- A fixed tube that leads a robot's 20 mm cable trunk up through its turning waist and keeps gear grease off it.
- Datum: z = 0 where it seats upward against the base.
- Base: 60 mm bore from z = 0 to 20, four M5 threads on a 77 mm circle, and a 94 mm recess 6 deep below the seat.
- Around it: a fixed 62 mm bore, then a gear with a 64 mm bore at up to 1,000 rpm. Nothing may touch.
- Turret: a 60 x 80 x 8 lip seal at z = 168 to 176 turns round the tube, ±160° at 180°/s. The turret's floor is at z = 182, and the tube must stand above it.
- Plastic liners, 52.1 mm across and 30 long, are pressed into both mouths.
- Grease must not leak down past the base either.
- 200 a year.

A straight tube with one flange is a turning job, and hollow C45 bar leaves little to bore out.

The outside is 59.95 mm. That slides into the 60 mm bore, suits the lip seal and leaves 1 mm all round in the 62 mm passage. The bore is 52 mm for the pressed liners, so the wall is 4 mm. Hardly any load reaches it.

The flange is 92 x 6 mm and fills the recess, with four holes for M5. The tube ends 184 mm above its seat, 2 mm over the turret's floor, so loose dirt there doesn't slide in.

Grease is stopped at the bottom by an O-ring of 2 mm cord in a groove 8 to 11 mm above the seat, inside the base's bore. The groove is 1.5 mm deep, which squeezes the cord by a quarter. The top 5.5 mm is a smooth taper down to 56 mm, at about 20°, to lead the tube into the lip seal. A seal for a 60 mm shaft needs about 56 mm, at 15 to 25°; a 1 mm chamfer at 45° would narrow the end only to 57.95 mm, and could cut or fold the lip. The taper starts 2.5 mm above the seal, so the lip runs on the full diameter. Inside, the top edge is chamfered only 0.5 mm, which leaves the end a rim 1.5 mm thick. The part is blackened.

The model, in CadQuery:

```python
"""Cable tube. Here z = 0 is the flange's lower face; the seat, the brief's z = 0, is at z = 6. TUBE_SEAT_Z is the seat's height in the base."""

import cadquery as cq

CLEARANCE = {3: 3.4, 4: 4.5, 5: 5.5, 6: 6.6, 8: 9, 10: 11, 12: 13.5, 14: 15.5, 16: 17.5}  # ISO 273, medium
PLAY = 0.05  # a spigot is this much under its bore

GROOVE = 1.5
TUBE_D, TUBE_BORE, TUBE_FLANGE_D, TUBE_FLANGE_T, TUBE_SEAT_Z, TUBE_L = 60, 52, 92, 6, 78, 190
TUBE_O_RING, TUBE_GROOVE_Z, TUBE_GROOVE_W = round(TUBE_D - 2 * GROOVE), 14, 3
TUBE_TAPER_D, TUBE_TAPER_L = 56, 5.5  # leads the tube into its lip seal at about 20 degrees; turned smooth, without burrs

tube = (
    cq.Workplane("XZ")
    .polyline([
        (TUBE_BORE / 2, 2),
        (TUBE_BORE / 2 + 2, 0),
        (TUBE_FLANGE_D / 2 - 0.5, 0),
        (TUBE_FLANGE_D / 2, 0.5),
        (TUBE_FLANGE_D / 2, TUBE_FLANGE_T),
        ((TUBE_D - PLAY) / 2, TUBE_FLANGE_T),
        ((TUBE_D - PLAY) / 2, TUBE_L - TUBE_TAPER_L),
        (TUBE_TAPER_D / 2, TUBE_L),
        (TUBE_BORE / 2 + 0.5, TUBE_L),
        (TUBE_BORE / 2, TUBE_L - 0.5),
    ])
    .close()
    .revolve(360, (0, 0, 0), (0, 1, 0))
)

groove = (
    cq.Workplane("XY")
    .workplane(offset=TUBE_GROOVE_Z)
    .circle(TUBE_D / 2)
    .circle(TUBE_O_RING / 2)
    .extrude(TUBE_GROOVE_W)
)

holes = (
    cq.Workplane("XY")
    .polarArray(77 / 2, 45, 360, 4)
    .circle(CLEARANCE[5] / 2)
    .extrude(TUBE_FLANGE_T)
)

result = tube.cut(groove).cut(holes)
```
